- Middle section of a mixer's upright motor casing, 92 mm across. Datum: its lower end face.
- Housings below and above carry the motor's bearings, which must line up. Each has a register 88 mm wide and 3 mm deep; the register floors are 86 mm apart. Four M4 screws from each side, on a 40.5 mm radius at 45° to the front, reach 9.5 mm in. Earth must pass through both joints.
- Steel field pack: 72.08 mm across, from 21 to 66 mm up, with a keyway at the rear. Its coils, 62 mm across, reach down to 6 mm. A protector opens at 130 °C.
- A 64 mm fan runs 2 mm below the datum and needs its air near the axis.
- Rear bracket: two M5 screws, at 21 and 63 mm, carrying 135 N that acts at the motor axis.
- 1,000 a year.

This piece lines up two bearings it does not hold, so both ends get a turned spigot of 87.95 mm, with 0.05 mm of play in the registers. The spigots are 3.2 mm long. Their end faces therefore seat and, being bare, carry the earth, while the outer rims stay 0.2 mm apart.

The field pack is shrunk into a 72 mm bore, with 0.08 mm of interference, against a step at 21 mm. Aluminium grows more than steel, so the grip is gone at 0.08 / (72 × 11 × 10⁻⁶) = 101 K above room temperature. The protector opens only at about 110 K above it. A third M5 hole, midway between the bracket's two, takes a set screw that stands in the keyway and stops the pack turning.

A 2 mm web closes the lower end except for a 42 mm hole, which leads the air into the middle of the fan.

The M4 holes are tapped 11 mm deep. At 1,000 a year, turning and drilling 6061-T6 avoids a casting tool.

The part in build123d (millimetres):

```python
"""Field housing."""

from math import cos, radians, sin
from build123d import *

BRACKET_PITCH = 42
ARM_Z = 82
BODY_D = 92
SEAM_1 = 43
SEAM_2 = 123
REGISTER_D = 88
REGISTER_H = 3
FIELD_D = 72
FIELD_Z = 61
BAFFLE_D, BAFFLE_T = 42, 2  # leads the air into the fan's eye
TIE_R = 40.5
TIE_TAP = 11
FIELD_HOUSING_Z, FIELD_HOUSING_L, SPIGOT_D, SPIGOT_H = SEAM_1 - REGISTER_H, SEAM_2 - SEAM_1 + 2 * REGISTER_H, REGISTER_D - 0.05, REGISTER_H + 0.2
FIELD_HOUSING = ([(SPIGOT_D, 0, 0.5), (SPIGOT_D, SPIGOT_H), (BODY_D, SPIGOT_H, 0.5), (BODY_D, FIELD_HOUSING_L - SPIGOT_H, 0.5),
                  (SPIGOT_D, FIELD_HOUSING_L - SPIGOT_H), (SPIGOT_D, FIELD_HOUSING_L, 0.5)],
                 [(BAFFLE_D, 0), (BAFFLE_D, BAFFLE_T), (68, BAFFLE_T), (68, FIELD_Z - FIELD_HOUSING_Z), (FIELD_D, FIELD_Z - FIELD_HOUSING_Z),
                  (FIELD_D, FIELD_HOUSING_L, 0.5)])
TIE_AT = [(TIE_R * cos(radians(a)), TIE_R * sin(radians(a))) for a in range(45, 360, 90)]
BRACKET_AT = [(0, -BRACKET_PITCH / 2), (0, BRACKET_PITCH / 2)]


def polygon(corners, plane=Plane.XY, soften=fillet):
    """A face through corners (x, y) or (x, y, size of the corner's fillet or chamfer)."""
    with BuildSketch(plane) as sketch:
        with BuildLine():
            Polyline([c[:2] for c in corners], close=True)
        make_face()
        for x, y, size in [c for c in corners if len(c) == 3]:
            soften(sketch.vertices().sort_by_distance((x, y, 0))[0], size)
    return sketch.sketch


def half_section(outside, inside):
    return polygon([(d / 2, *rest) for d, *rest in outside + inside[::-1]], Plane.XZ, chamfer)


with BuildPart() as housing:
    revolve(half_section(*FIELD_HOUSING), Axis.Z)
    with Locations((0, 0, 0), (0, 0, FIELD_HOUSING_L)), Locations(*TIE_AT):
        Hole(2, TIE_TAP)
    with Locations(Location((0, BODY_D / 2, ARM_Z - FIELD_HOUSING_Z), (-90, 0, 0))), Locations(*BRACKET_AT, (0, 0)):
        Hole(2.5, 15)  # the middle one, under the bracket, takes the field's set screw

result = housing.part
```
